- Two shock absorbers end a robot arm's swing; this part holds them.
- Datum: swing axis, and the flat seat that the part stands on; z forward.
- Absorbers: M12 x 1 bodies, 56 mm long. Their axes run along x at y = ±45 and z = 9.5, and the tips point to -x, at x = -5.
- A hit brings 15 J over 10 mm, so 1.5 kN, on one absorber at a time.
- The seat offers two 8 mm pins at (39.9, ±16.1), and M5 threads at (32.0, ±28.8) under a 5 mm ring.
- A 64 mm nut turns on the axis and stands 4.5 mm out of the seat.
- The arm's collar, 84 mm across, comes to z = 24.5.
- 200 a year.

A hit on one side both pushes and twists the part. The two pins, 32 mm apart, must take it: 750 N each from the push, and 1.5 kN x 45 mm / 32 mm = 2.1 kN from the twist, so 2.85 kN on the worse one. Over 8 x 9 mm of aluminium that is 40 MPa, and 6061-T6 bears it easily. The two M5 screws then only hold the part down.

I mill it from one block, 26 x 108 mm and 19 high. At both ends the full height stays as lugs, 18 mm wide, with 3 mm or more of metal round each M12 thread. Only at the mouths do the 3 mm rounds of the outer corners thin it, to nothing at the face itself. That leaves no feather edge, for each round starts square to the thread: 0.5 mm in, the metal is already √(3² - 2.5²) = 1.7 mm thick. The 20 mm between carry the hit. The thread runs through all 26 mm, so the absorber can be set and locked with a nut.

Between the lugs the part is 9 mm thick, and the screw heads lie below the lugs' faces. A round bite of 34 mm radius clears the turning nut by 2 mm. The highest point is 5.5 mm short of the collar.

The model, in CadQuery:

```python
"""Buffer holder. z = 0 is the seat, and forward is -z here, so heights above the seat are negative."""

import math
import cadquery as cq

CLEARANCE = {2: 2.4, 2.5: 2.9, 3: 3.4, 4: 4.5, 5: 5.5, 6: 6.6, 8: 9}
DOWEL_PLAY = 0.02


def polar(r, angle):
    return (r * math.cos(math.radians(angle)), r * math.sin(math.radians(angle)))


SQUARE = 108
HOUSING_X = 36
RETAINER_T = 5
RETAINER_SCREW_R = 43
BUFFER_THREAD = 12
BUFFER_X = HOUSING_X - 14.5
BUFFER_R = 45
HOLDER_X, HOLDER_SIDES, HOLDER_HALF, HOLDER_R, HOLDER_BITE = HOUSING_X - RETAINER_T, (24, 50), 54, 3, 34  # z = 0 is the seat on the 5 mm ring
HOLDER_T = 9
HOLDER_LUG = 19
HOLDER_LUG_FROM = 36
STOP_PIN = 8
HOLDER_PINS = [polar(RETAINER_SCREW_R, k * 22) for k in (-1, 1)]
HOLDER_SCREWS = [polar(RETAINER_SCREW_R, k * 42) for k in (-1, 1)]
HOLDER_BUFFERS = [(k * BUFFER_R, BUFFER_X - HOLDER_X) for k in (-1, 1)]

holder = (
    cq.Workplane("XY")
    .center(sum(HOLDER_SIDES) / 2, 0)
    .rect(HOLDER_SIDES[1] - HOLDER_SIDES[0], 2 * HOLDER_HALF)
    .extrude(-HOLDER_LUG)
    .edges("|Z")
    .fillet(HOLDER_R)
    .copyWorkplane(cq.Workplane("XY"))
    .circle(HOLDER_BITE)
    .cutBlind(-HOLDER_LUG)
)

# keeps the screw heads well short of the collar
holder = holder.cut(
    cq.Workplane("XY")
    .workplane(offset=-HOLDER_T)
    .rect(SQUARE, 2 * HOLDER_LUG_FROM)
    .extrude(-HOLDER_LUG)
)

holder = (
    holder.copyWorkplane(cq.Workplane("XY"))
    .pushPoints(HOLDER_PINS)
    .hole(STOP_PIN + DOWEL_PLAY)
    .copyWorkplane(cq.Workplane("XY"))
    .pushPoints(HOLDER_SCREWS)
    .hole(CLEARANCE[5])
    .copyWorkplane(cq.Workplane("YZ", origin=(HOLDER_SIDES[1], 0, 0)))
    .pushPoints(HOLDER_BUFFERS)
    .hole(BUFFER_THREAD)
)

result = holder
```
